Customers bolt their tools to this part, and on hire robots they change them often. The tool side must follow ISO 9409-1-50-4-M6: register 63 mm, bore 31.5 mm, M6 threads on a 50 mm circle and a 6 mm pin hole.

Behind it is a reducer. Taking its output face as z 0, that output is 56 mm across, with eight M4 threads on a 44 mm circle. The fixed case round it ends at z -4. The tool face may stand at z 16 at most.

A zero pin goes in the rim: its face at 46 mm radius and z 2.5, head 9 mm across and 3 mm high, shank 6 mm across and 5 mm long. The fixed gauge holder beside it starts at 50 mm radius.

Tools weigh up to 16 kg, and the drive peaks at 73 N m. Plan for 1,000 a year.

Frequent tool changes wear threads, and these are only 8 mm deep. I therefore turn the part from 42CrMo4 rather than aluminium. Seven threads and the pin hole share the 50 mm circle, three threads more than the standard asks.

Eight M4 screws hold it to the reducer, set midway between the tool's holes. Their heads are sunk 6 mm, below the tool face, with nearly 3 mm of metal to the nearest thread. At 7 kN each they hold 8 × 7,000 × 0.15 × 0.022 = 185 N m by friction, against 73.

A recess 3 mm deep centres the part on the output and leaves 1 mm to the fixed case. The collar is 88 mm across and 11 mm thick, enough to seat the zero pin and 6 mm inside the gauge holder. The tool face stands at z 14.

CAD program (build123d, mm):

```python
"""Tool flange."""

import math
from collections import namedtuple
from build123d import *

LEAD_IN = 0.5
PITCH = {3: 0.5, 4: 0.7, 5: 0.8, 6: 1, 8: 1.25, 10: 1.5, 12: 1.75, 20: 2.5}
CLEAR = {3: 3.4, 4: 4.5, 5: 5.5, 6: 6.6, 8: 9, 10: 11, 12: 13.5, 20: 22}
CLINCH = {4: (5.4, 7.9, 2), 5: (6.4, 8.7, 2), 6: (8.7, 11, 4)}  # self-clinching nuts: hole, body, height
NOTCH_HEAD = (9, 3)
NOTCH_SHANK = (6, 5)
NOTCH_FACE = 12
SEAL_GROOVE = (5, 2.8)
Wave = namedtuple("Wave", "flange pilot circle back back_d out hub out_circle out_screw out_count")
A6_GEAR = Wave(93, 72, 82, 10, 72, 18, 56, 44, 4, 8)
HUB_DEPTH = 3
A6_GAUGE = (46, 2.5)
FLANGE_COLLAR = (88, 8)
FLANGE_D, FLANGE_T, FLANGE_BORE, FLANGE_CIRCLE = 63, 14, 31.5, 50  # ISO 9409-1-50-4-M6, with three more threads
WAYS = {"+X": (1, 0, 0), "-X": (-1, 0, 0), "+Y": (0, 1, 0), "-Y": (0, -1, 0), "+Z": (0, 0, 1), "-Z": (0, 0, -1)}
Cut = namedtuple("Cut", "kind plane d depth points", defaults=[((0, 0),)])


def facing(way, x=0, y=0, z=0):
    return Plane((x, y, z), x_dir=(0, 1, 0) if "X" in way else (1, 0, 0), z_dir=WAYS[way])


def polar(r, angle):
    return r * math.cos(math.radians(angle)), r * math.sin(math.radians(angle))


def radial(r, angle, z):
    """The plane that touches an upright cylinder."""
    return Plane((*polar(r, angle), z), x_dir=(0, 0, 1), z_dir=(*polar(1, angle), 0))


def circle_of(d, count, start=0):
    return [polar(d / 2, start + 360 * k / count) for k in range(count)]


def outline(points, plane=Plane.XY):
    """A polygon; a third number rounds that corner."""
    with BuildSketch(plane) as sketch:
        with BuildLine():
            Polyline([p[:2] for p in points], close=True)
        make_face()
        for x, y, r in (p for p in points if len(p) == 3):
            fillet(sketch.vertices().sort_by_distance((x, y, 0))[0], r)
    return sketch.sketch


def turned(points, plane=Plane.XY, mode=Mode.ADD):
    """Revolves (radius, height) corners about the plane's normal."""
    section = Plane(plane.origin, x_dir=plane.x_dir, z_dir=-plane.y_dir)
    return revolve(outline(points, section), Axis(plane.origin, plane.z_dir), mode=mode)


def machine(*cuts):
    """Takes machined features out of the piece. A tapped hole is drilled three pitches past its thread."""
    tools = []
    for kind, plane, d, depth, points in cuts:
        inside, r = 0, (CLINCH[d][0] if kind == "clinch" else d) / 2
        if kind == "groove":
            inside, r = r - SEAL_GROOVE[0] / 2, r + SEAL_GROOVE[0] / 2
        wall = [(r, 0), (r, -depth)]
        if kind == "tap":
            wall += [(r - PITCH[d] / 2, -depth), (r - PITCH[d] / 2, -depth - 3 * PITCH[d])]
        if kind == "seat":
            wall[:1] = [(r + LEAD_IN, 0), (r, -LEAD_IN)]
        with BuildPart() as tool:
            turned([(inside, 0), *wall, (inside, wall[-1][1])])
        tools += [plane.location * Pos(u, v) * tool.part for u, v in points]
    add(tools, mode=Mode.SUBTRACT)


def notch_seat(axis, top):
    """For a notch pin whose top lies in that plane, its V along the plane's x."""
    return {f"{axis} notch face": Cut("spot", top, NOTCH_FACE, NOTCH_HEAD[1]), f"{axis} notch": Cut("ream", top.offset(-NOTCH_HEAD[1]), NOTCH_SHANK[0], NOTCH_SHANK[1] + 0.5)}


TOOL_FLANGE = [(A6_GEAR.hub / 2, 0), (A6_GEAR.hub / 2, LEAD_IN - HUB_DEPTH), (A6_GEAR.hub / 2 + LEAD_IN, -HUB_DEPTH), (FLANGE_COLLAR[0] / 2, -HUB_DEPTH),
               (FLANGE_COLLAR[0] / 2, FLANGE_COLLAR[1]), (FLANGE_D / 2, FLANGE_COLLAR[1]), (FLANGE_D / 2, FLANGE_T - 1), (FLANGE_D / 2 - 1, FLANGE_T),
               (FLANGE_BORE / 2 + LEAD_IN, FLANGE_T), (FLANGE_BORE / 2, FLANGE_T - LEAD_IN), (FLANGE_BORE / 2, 0)]
FLANGE_FACE = facing("+Z", z=FLANGE_T)
FLANGE_CUTS = {"screw heads": Cut("spot", FLANGE_FACE, 7.5, 6, circle_of(A6_GEAR.out_circle, 8, 22.5)),
               "hub screws": Cut("drill", FLANGE_FACE, CLEAR[4], FLANGE_T, circle_of(A6_GEAR.out_circle, 8, 22.5)),
               "tool screws": Cut("tap", FLANGE_FACE, 6, 8, circle_of(FLANGE_CIRCLE, 8, -90)[1:]),
               "tool pin": Cut("ream", FLANGE_FACE, 6, 7, circle_of(FLANGE_CIRCLE, 8, -90)[:1]),
               **notch_seat("A6", radial(A6_GAUGE[0], 180, A6_GAUGE[1]))}

with BuildPart() as flange:
    turned(TOOL_FLANGE)
    machine(*FLANGE_CUTS.values())

result = flange.part
```
